Please design the end fitting that hangs a stroke limiter's threaded rod on a pin of the lifting link.

From the pin's axis: the journal is 49.95 mm across and 51 mm long, between a shoulder and a cap. The fitting swings on it about 70° with each lift and gets no grease. The rod is M36 x 3 and leaves square to the pin. Its end lies 50 mm from the pin's axis. A lock nut on the rod tightens against the fitting, and its seat may be at most 92 mm from the axis, as the lower stop follows.

Loads act along the rod. It is pushed with 90 kN if the loaded arm loses its air, and pulled with up to 58 kN if full pressure meets an empty arm at the top. Indoor use, 40 a year.

Swinging without grease calls for a lined bush. I use one of 50 x 55 x 40 mm, which sees 90,000/(50 x 40) = 45 MPa in the rare worst case.

The body is S355, plasma cut, then milled to 50 mm thickness. That leaves 1 mm of play on the 51 mm journal. Round the 55 mm bore the eye has a radius of 42 mm, so 14.5 mm of wall stands at each side. A pull of 58 kN gives 40 MPa there on average.

The eye runs tangentially into a shank 60 mm wide at its end, 90 mm from the pin. That stays inside the 92 mm limit and gives the lock nut a flat seat.

The rod engages over 40 mm. Its hole goes 8 mm deeper, for the tap, and still leaves 14.5 mm of steel before the bush.

The model, in build123d:

```python
"""Limiter eye. z = 0 is its middle; the rod leaves along -y."""

import math
from build123d import *

ROD_BUSH = (50, 55, 40)
LIMITER_D = 36
LIMITER_IN = 50
LIMITER_EYE_R, LIMITER_EYE_L, LIMITER_T = 42, 90, 50
FAR = Rot(90, 0, 0)


def tangent(point, centre, r, side):
    """Where a line from the point touches the circle; side 1 leaves the circle on its left."""
    a = math.atan2(point[1] - centre[1], point[0] - centre[0]) + side * math.acos(r / math.dist(point, centre))
    return centre[0] + r * math.cos(a), centre[1] + r * math.sin(a)


def nosed(centre, r, *corners):
    """A polygon, its corners anticlockwise, that closes from the last to the first round a circle."""
    start, end = tangent(corners[-1], centre, r, 1), tangent(corners[0], centre, r, -1)
    with BuildSketch() as sketch:
        Polygon(*corners, start, centre, end, align=None)
        with Locations(centre):
            Circle(r)
    return sketch.sketch


with BuildPart() as part:
    extrude(nosed((0, 0), LIMITER_EYE_R, (-30, -LIMITER_EYE_L), (30, -LIMITER_EYE_L)), LIMITER_T / 2, both=True)
    Hole(ROD_BUSH[1] / 2)
    with Locations(Pos(0, -LIMITER_EYE_L, 0) * FAR):
        Hole(LIMITER_D / 2, LIMITER_EYE_L - LIMITER_IN + 8)

result = part.part
```
